At each end of a legged rover, two leg hips turn on parallel spindles. The chassis holds each spindle's inner bearing. This part holds both outer bearings, and at four a year the same part must serve front and rear.

Datum: midway between the spindles, on the face toward the chassis.

- Spindles: 38 mm to either side. Bearings: 15 mm outside, 4 mm wide, flush with the datum face. Up to 200 N radially on each. The inner rings must turn freely.
- A screw head, 5.5 mm across and 3 mm high, turns just beyond each bearing.
- Three round standoffs, 8 mm across and tapped M3, come from the chassis and end 3 mm past the datum face: one 15 mm above the datum, two 17 mm below it and 19 mm to either side. They alone position the part.
- Front: a camera bracket on the outer face, with two 2.9 mm screws 9.5 mm to either side and 1 mm below, and the upper standoff's screw.
- Rear: a 12 mm stop button, on the middle line, 1 mm below.

The two bearings must line up with their partners in the chassis, and the standoffs are the only link. I therefore bore the bearing seats and the standoffs' sockets in one set-up, after printing the body in PA12 powder. The sockets are 8.03 mm wide and 3 mm deep, so the standoffs locate the part and the screws only clamp it.

The outline is the hull round bearings and standoffs, drawn out 8 mm to either side at the top, behind the camera bracket. It is 98 x 46 mm and 5 mm thick. That is too thin behind a 4 mm bearing, so a 1.5 mm boss backs each seat. A 0.6 mm relief keeps the inner ring free, and a 6.5 mm hole clears the turning screw head. The seats are 0.04 mm under size for a press fit. The lead-in leaves 3.6 mm of each seat, so at 200 N it sees 200 / (15 × 3.6) = 3.7 MPa.

Holes for camera bracket and button are in every piece. They leave 1.6 mm between them, which is enough because only one set is used at a time.

CAD program (CadQuery, mm):

```python
"""Bridge. Carries the outer bearings of two hips; the front one takes the camera bracket, the rear one the stop button.
The origin is 44 mm below the brief's datum, on the same face; y points up, z away from the chassis."""

import math

import cadquery as cq

HIP_Y = 38
HIP_Z = 44
PRINT_CLEAR = 3.4
LEAD_IN = 0.4
PRESS = 0.04  # a nylon seat is this much under its bearing
BRIDGE_T = 5
BRIDGE_R = 11
BRIDGE_BOSS = (19, 1.5)
BRIDGE_POSTS = [(0, 59), (-19, 27), (19, 27)]
STANDOFF_D = 8
STANDOFF_SEAT = 8.03
BRIDGE_SOCKET = 3
NOSE_SCREWS = [(-9.5, 43), (9.5, 43)]
BUTTON_D = 12
BUTTON_AT = (0, 43)
SERVO_BOSS_D = 13
PIVOT_D = 15
PIVOT_W = 4
PIVOT_SEAT, PIVOT_LIP_D, PIVOT_RELIEF = PIVOT_D - PRESS, SERVO_BOSS_D + 0.05, 0.6
SPINDLE_HEAD_CLEAR = 6.5


def hull(circles):
    """The outline around circles (x, y, radius), given counterclockwise."""
    angles = []  # where the line to the next circle leaves each circle
    for (x1, y1, r1), (x2, y2, r2) in zip(circles, circles[1:] + circles[:1]):
        dx, dy = x2 - x1, y2 - y1
        angles.append(math.atan2(dy, dx) - math.acos((r1 - r2) / math.hypot(dx, dy)))

    def at(circle, angle):
        x, y, r = circle
        return (x + r * math.cos(angle), y + r * math.sin(angle))

    outline = cq.Workplane("XY").moveTo(*at(circles[0], angles[-1]))
    for i, circle in enumerate(circles):
        start, end = angles[i - 1], angles[i]
        middle = start + (end - start) % (2 * math.pi) / 2
        following = circles[(i + 1) % len(circles)]
        outline = outline.threePointArc(at(circle, middle), at(circle, end)).lineTo(*at(following, end))
    return outline.close()


def bore(body, points, diameter, depth, lead_in=0):
    """Holes that enter from the chassis face, with a chamfer at the mouth."""
    body = body.cut(cq.Workplane("XY").pushPoints(points).circle(diameter / 2).extrude(depth))
    if lead_in:
        mouths = body.faces("<Z").edges("%CIRCLE").filter(lambda e: abs(e.radius() - diameter / 2) < 1e-4)
        body = mouths.chamfer(lead_in)
    return body


def outer_seats(body, points):
    """A hip's outer bearing, room for its inner ring, and a hole for the head of the spindle's screw."""
    body = bore(body, points, PIVOT_SEAT, PIVOT_W, LEAD_IN)
    body = bore(body, points, PIVOT_LIP_D, PIVOT_W + PIVOT_RELIEF)
    return bore(body, points, SPINDLE_HEAD_CLEAR, 2 * PIVOT_W)


top = BRIDGE_POSTS[0][1]
post_r = STANDOFF_D / 2 + 3
hips = [(-HIP_Y, HIP_Z), (HIP_Y, HIP_Z)]

bridge = (
    hull(
        [
            (*BRIDGE_POSTS[1], post_r),
            (*BRIDGE_POSTS[2], post_r),
            (HIP_Y, HIP_Z, BRIDGE_R),
            (8, top, post_r),
            (-8, top, post_r),
            (-HIP_Y, HIP_Z, BRIDGE_R),
        ]
    )
    .pushPoints(BRIDGE_POSTS + NOSE_SCREWS)
    .circle(PRINT_CLEAR / 2)
    .pushPoints([BUTTON_AT])
    .circle((BUTTON_D + 0.4) / 2)
    .extrude(BRIDGE_T)
)
bosses = (
    cq.Workplane("XY", origin=(0, 0, BRIDGE_T))
    .pushPoints(hips)
    .circle(BRIDGE_BOSS[0] / 2)
    .extrude(BRIDGE_BOSS[1])
)
bridge = bridge.union(bosses).faces(">Z").edges().chamfer(1)
bridge = outer_seats(bridge, hips)
bridge = bore(bridge, BRIDGE_POSTS, STANDOFF_SEAT, BRIDGE_SOCKET, LEAD_IN)

result = bridge
```
